Toward the outer end of each front arm of a drone, the thin upper and lower skins need a link that holds their rims together, although the upper skin must still lift straight off over what runs through the arm. There the arm is a lens about 76 mm wide and 24 mm deep with 1.1 mm skins; from its centre, a 12 mm square tube runs along the middle, a bunch of wires passes 19 to 23 mm out on one side and an aerial lead 24 mm out on the same side or the other, and two countersunk 2.2 x 8 mm screws come up through the lower skin 13 mm to each side, square to its surface. The joint sees handling only, at most the craft's 17 N when someone lifts it by the skin, and 300 are made a year.

The link stays with the upper skin: it is bonded there and takes the two screws from below. Its outline follows the curved skins with 0.15 mm for glue, a shape that sintered PA12 gives without a tool.

It is 8 mm long along the arm, for a useful glue area. Behind that face I hollow it to a 1.2 mm flange with a 1.6 mm web, since the load is small.

All passages are open at the bottom, so skin and former lift off together. The middle one is 14 mm wide and ends 1 mm above the tube. Two notches 7 mm wide, 22 mm out, clear the wires and the aerial lead.

Between tube and notch there is room for a 6 mm boss on each side, square to the lower skin. Its 1.7 mm pilot lets the screw form its own thread.

The model, in build123d:

```python
"""Arm former. x runs out along the arm from the middle of the craft's Y, so the part lies at x = 229 to 237; the tube's axis, the arm's centre, is at y = 0, z = 102."""

import math
from bisect import bisect
from build123d import *

HALF_SPAN = 280
SWEEP = 60
HEADINGS = (SWEEP, -SWEEP, 180)  # left arm, right arm, tail
CENTRE_X = -HALF_SPAN / math.tan(math.radians(SWEEP))
RIM_Z, RIM = 102, 4  # middle and height of the band round the outline
NOSE_REACH, WAIST_REACH = 124, 104  # from the middle of the Y to the edge between two limbs
ARM_FRONT_EDGE = [(130, 65), (175, 49), (225, 39), (275, 33.5), (325, 30)]
ARM_REAR_EDGE = [(115, 62.5), (175, 47.5), (225, 39), (275, 33.5), (325, 30)]
TAIL_EDGE = [(120, 60), (200, 43.5), (290, 35.5), (380, 32), (490, 30)]
BACK_LINE = [(-46, 115), (-60, 130), (-85, 146), (-145, 160), (-200, 158), (-300, 146), (-420, 134), (-540, 124)]  # (x, z)
BELLY_LINE = [(-46, 73), (-60, 52), (-85, 36), (-135, 27), (-200, 32), (-300, 48), (-420, 69), (-540, 84)]
HUMP_WIDTH = {1: 72, -1: 68}  # where the hump of back and belly has sunk to about a quarter, on its way out into the limbs
ARM_CROWN = {1: 3.3, -1: 3.1}  # fullness of the limbs above and below the rim
EDGE_ROUND = 2.5
WALL = 1.1
BOND = 0.15
LAP_INSET = 3.4  # the former ends this far inside the outline, clear of both rims
RIB = 1.2
PILOT = 1.7
TAP_BOSS = 6
FLUSH_L = 8
SPAR_W = 12
ARM_FORMER, TAIL_FORMER, FORMER_W, FORMER_SCREW_Y, FORMER_NOTCH_Y = 233, 268, 8, 13, 22  # along and across the limbs
CUT = Mode.SUBTRACT


def curve(table):
    """A fair curve through (x, value) rows; it runs straight on past its ends."""
    xs, ys = zip(*sorted(table))
    h = [b - a for a, b in zip(xs, xs[1:])]
    rate = [(b - a) / d for a, b, d in zip(ys, ys[1:], h)]
    bend = [0.0] * len(xs)
    for _ in range(40):
        for k in range(1, len(h)):
            bend[k] = (6 * (rate[k] - rate[k - 1]) - h[k - 1] * bend[k - 1] - h[k] * bend[k + 1]) / (2 * (h[k - 1] + h[k]))

    def value(x):
        k = min(max(bisect(xs, x) - 1, 0), len(h) - 1)
        t = min(max(x - xs[k], 0), h[k])
        slope, change = rate[k] - h[k] * (2 * bend[k] + bend[k + 1]) / 6, (bend[k + 1] - bend[k]) / h[k]
        return ys[k] + t * (slope + t * (bend[k] / 2 + t * change / 6)) + (x - xs[k] - t) * (slope + t * (bend[k] + t * change / 2))

    return value


def turned(a, b, angle):
    c, s = math.cos(math.radians(angle)), math.sin(math.radians(angle))
    return a * c - b * s, a * s + b * c


def plan(heading, r, across=0.0):
    """x and y of a point that lies r along a limb, and across to its left."""
    a, b = turned(r, across, heading)
    return CENTRE_X + a, b


def edge_line(right, reach, left):
    """The edge between two limbs, as its reach from the middle of the Y over the distance along it."""
    rows = [turned(r, w, -SWEEP) for r, w in right] + [(reach, 0)] + [turned(r, -w, SWEEP) for r, w in left]
    return curve([(along, out) for out, along in rows])


FRONT_LINE = edge_line(ARM_FRONT_EDGE, NOSE_REACH, ARM_FRONT_EDGE)
WAIST_LINE = edge_line(ARM_REAR_EDGE, WAIST_REACH, TAIL_EDGE)


def margins(x, y):
    """How far a point of the plan lies inside the front, left and right edges."""
    waists = [turned(x - CENTRE_X, side * y, -2 * SWEEP) for side in (1, -1)]
    return [FRONT_LINE(y) - (x - CENTRE_X), *(WAIST_LINE(along) - reach for reach, along in waists)]


def swell(x, y):
    """Zero on the outline, and a lens across each limb."""
    a, b, c = margins(x, y)
    return math.sqrt(max(a * b * c / (a * b + b * c + c * a) + EDGE_ROUND, 0)) - math.sqrt(EDGE_ROUND)


HUMP = {side: curve([(x, (side * (z - RIM_Z) - RIM / 2) / swell(x, 0) - ARM_CROWN[side]) for x, z in line])
        for side, line in ((1, BACK_LINE), (-1, BELLY_LINE))}


def slopes(x, y, side):
    return [(skin(x + a, y + b, side) - skin(x - a, y - b, side)) / 0.02 for a, b in ((0.01, 0), (0, 0.01))]


def skin(x, y, side, depth=0.0):
    """Height of the upper (side 1) or lower (side -1) skin, or of the surface that lies depth inside it."""
    if depth:
        return skin(x, y, side) - side * depth * math.hypot(1, *slopes(x, y, side))
    t = (y / HUMP_WIDTH[side]) ** 2
    return RIM_Z + side * (RIM / 2 + swell(x, y) * (ARM_CROWN[side] + HUMP[side](x) * math.exp(-0.5 * t - 0.8 * t * t)))


def on_belly(x, y):
    """A place on the lower skin, with z pointing out of it."""
    return Location(Plane((x, y, skin(x, y, -1)), z_dir=(*slopes(x, y, -1), -1)))


def edge_across(heading, r, hand):
    """Where the outline lies to one hand of a limb's axis."""
    inside, outside = 0.0, hand * 130.0
    for _ in range(42):
        middle = (inside + outside) / 2
        inside, outside = (middle, outside) if min(margins(*plan(heading, r, middle))) > 0 else (inside, middle)
    return inside


ACROSS = [0, 0.1, 0.2, 0.31, 0.42, 0.53, 0.64, 0.74, 0.83, 0.9, 0.95, 0.98, 1]


def ribs(heading, length, part, side, depth, inset):
    """Left and right rows of points on a skin, from a limb's axis to inset short of its edge. At the root (part 0) they lean back to the middle of the Y."""
    rows = []
    for hand in (1, -1):
        root = (NOSE_REACH if heading == SWEEP and hand < 0 else WAIST_REACH) * math.cos(math.radians(SWEEP))
        r = root + (length - root) * part
        a, b = Vector(plan(heading, length * part)), Vector(plan(heading, r, edge_across(heading, r, hand)))
        b -= (b - a).normalized() * inset
        rows.append([Vector(p.X, p.Y, skin(p.X, p.Y, side, depth)) for p in (a + (b - a) * u for u in ACROSS)])
    return rows


def smooth(points):
    return Edge.make_spline(points, parameters=list(range(len(points))))


def section(first, second, between=((), ())):
    """A closed section of two surfaces, each a left and a right row, with corners between their edges."""
    edges = []
    for a, b, corners in zip(first, second, between):
        corners = [a[-1], *corners, b[-1]]
        edges += [smooth(a), *(Edge.make_line(p, q) for p, q in zip(corners, corners[1:])), smooth(b)]
    return Wire(edges)


CENTRE = Pos(CENTRE_X, 0)
LIMBS = [CENTRE * Rot(0, 0, heading) for heading in HEADINGS]
FORMER_BOSSES = [[on_belly(*plan(heading, r, side * FORMER_SCREW_Y)) for side in (1, -1)] for heading, r in zip(HEADINGS, (ARM_FORMER, ARM_FORMER, TAIL_FORMER))]


def block(x0, x1, y0, y1, z0, z1):
    return Solid.make_box(abs(x1 - x0), abs(y1 - y0), abs(z1 - z0), Plane((min(x0, x1), min(y0, y1), min(z0, z1))))


def post(d, z0, z1, place=Location()):
    return Solid.make_cylinder(d / 2, abs(z1 - z0), Plane.XY.offset(min(z0, z1))).moved(place)


k = 0
r = ARM_FORMER
over = 1

heading, back = HEADINGS[k], LIMBS[k].inverse()

def slab(depth, inset, start, end):
    places = [(heading, along, 1) for along in (start, (start + end) / 2, end)]
    return Solid.make_loft([section(ribs(*place, 1, depth, inset), ribs(*place, -1, depth, inset)) for place in places]).moved(back)

start, end, bosses = r - FORMER_W / 2, r + FORMER_W / 2, [back * place for place in FORMER_BOSSES[k]]
with BuildPart() as pockets:
    add(slab(WALL + BOND + RIB, LAP_INSET + RIB, start - 1, end + 1))
    add([block(r - 0.8, r + 0.8, -50, 50, 50, 150), *(post(TAP_BOSS, -FLUSH_L - 1.8, 0, place) for place in bosses)], mode=CUT)
with BuildPart() as p:
    add(slab(WALL + BOND, LAP_INSET, start, end))
    add(pockets.part, mode=CUT)
    with BuildSketch(Plane.YZ.offset(r)):  # open below, so that the shell lifts off spar and leads
        with Locations((0, RIM_Z + SPAR_W / 2 + over - 30)):
            RectangleRounded(SPAR_W + 2, 60, 1.5)
        with Locations((FORMER_NOTCH_Y, RIM_Z - 24.5), (-FORMER_NOTCH_Y, RIM_Z - 24.5)):
            SlotCenterToCenter(50, 7, rotation=90)
    extrude(amount=FORMER_W, both=True, mode=CUT)
    add([post(PILOT, -FLUSH_L - 0.8, 0, place) for place in bosses], mode=CUT)

result = p.part
```
